Please design the positive bus of a drone's 44 V power box, one a year. Two 22 Ah battery packs feed it, one from each side, and eight motor fuses draw from it. If one pack drops out, the other must feed both sides.

Datum: the aircraft's centre, x aft; the box is centred across it. All joints are M6.
- Contactor outputs at x = 63, y = ±64 mm.
- Fuse tabs at x = 38, 14, −10 and −34, y = ±64 mm, leading outboard.
- One small precharge lead lands on each side, ahead of the fuses.
- Insulators 25 mm high, with threaded tops, stand at x = 63 and −34, y = ±64 mm. The tabs' undersides are 28 mm above the insulators' base.
- The negative bar lies at the same level, within y = ±20 mm from x = −44 to 161 mm.

Each side carries 130 to 155 A in hover, depending on the aircraft's weight, and 440 A in short peaks. The aircraft vibrates, and the air may be damp.

Two rows of joints that must also feed each other make a U: two arms at y = ±64 mm, and a crosspiece at x = −64 mm. The crosspiece passes ahead of the negative bar with 10 mm between them. One piece needs no joint between the sides.

It is copper, laser-cut, and tinned so that the joints stay clean in damp air. The tab height sets 3 mm of thickness, and I make it 20 mm wide. With both packs working, that gives 60 mm², or at most 2.6 A/mm² in hover. At the largest holes 34 mm² remain: 4.6 A/mm² in hover, and 13 A/mm² in peaks that last seconds.

If one pack drops out, the other's arm carries up to 310 A in hover: 5.2 A/mm², and 9.1 A/mm² at the first fuse's hole. Even uncooled, the copper then warms by about 12 K a minute, and the pack is empty after 4.3 minutes, so the rise stays near 50 K. A peak of 880 A would add less than 5 K a second at that hole.

Four 6.6 mm holes sit over the insulators. The other eight are 8.7 mm and take clinched M6 nuts, so those joints need no insulator of their own and nobody has to hold a nut under the bar.

CAD program (build123d, mm):

```python
"""Plus busbar. x and y are the aircraft's; z = 0 is the face on the insulators, 25 mm above their base."""

from functools import cache
from build123d import *

BAR_T, BAR_W = 3, 20
PLUS_Y, MINUS_Y, BUS_Y = 64, 30, 10  # each pack has its own side: plus runs outboard, and minus returns close beside it
INLET_X, FUSE_PITCH, LINK_PITCH, CONTACTOR_PITCH = 222, 51, 24, 84
FUSED_X = INLET_X - FUSE_PITCH
SWITCHED_X = FUSED_X - LINK_PITCH - CONTACTOR_PITCH
BRANCHES_X = (38, 14, -10, -34)
BRANCH_PITCH = 30
BRIDGE_X, BRIDGE_LUG_Y, GROUND_X = -64, 44, 90
CLEAR = {2.5: 2.9, 3: 3.4, 4: 4.5, 5: 5.5, 6: 6.6, 8: 9}
CLINCH_HOLE = {4: 5.4, 6: 8.7}
SIDES = (-1, 1)


def mirrored(points):
    return [(x, side * y) for side in SIDES for x, y in points]


PLUS_INLETS, MINUS_INLETS = (mirrored([(INLET_X, y)]) for y in (PLUS_Y, MINUS_Y))
LINKS, SENSED = (mirrored([(FUSED_X, y)]) for y in (PLUS_Y, MINUS_Y))
CONTACTOR_INS, CONTACTOR_OUTS = (mirrored([(x, PLUS_Y)]) for x in (FUSED_X - LINK_PITCH, SWITCHED_X))
BRANCH_INS, BRANCH_OUTS, RETURNS = (mirrored([(x, y) for x in BRANCHES_X]) for y in (PLUS_Y, PLUS_Y + BRANCH_PITCH, BUS_Y))
GROUNDS, PRECHARGES = mirrored([(GROUND_X, BUS_Y)]), mirrored([(BRIDGE_X, BRIDGE_LUG_Y)])
PLUS_HOLES, MINUS_HOLES = CONTACTOR_OUTS + BRANCH_INS + PRECHARGES, SENSED + RETURNS + GROUNDS
INSULATORS = PLUS_INLETS + MINUS_INLETS + LINKS + SENSED + CONTACTOR_OUTS + BRANCH_OUTS + BRANCH_INS[3::4] + RETURNS[3::4]
PLUS_NUTS, MINUS_NUTS = ([at for at in holes if at not in INSULATORS] for holes in (PLUS_HOLES, MINUS_HOLES))


def copper_bar(corners, holes, nuts):
    with BuildPart() as bar:
        with BuildSketch() as outline:
            Polygon(*corners, *[(x, -y) for x, y in reversed(corners)], align=None)
            fillet(outline.vertices(), 3)
            for at in holes:
                with Locations(at):
                    Circle((CLINCH_HOLE[6] if at in nuts else CLEAR[6]) / 2, mode=Mode.SUBTRACT)
        extrude(amount=BAR_T)
    return bar.part


@cache
def make_plus_busbar():
    half = BAR_W / 2
    return copper_bar([(BRIDGE_X + half, PLUS_Y - half), (SWITCHED_X + half, PLUS_Y - half), (SWITCHED_X + half, PLUS_Y + half),
        (BRIDGE_X - half, PLUS_Y + half)], PLUS_HOLES, PLUS_NUTS)


result = make_plus_busbar()
```
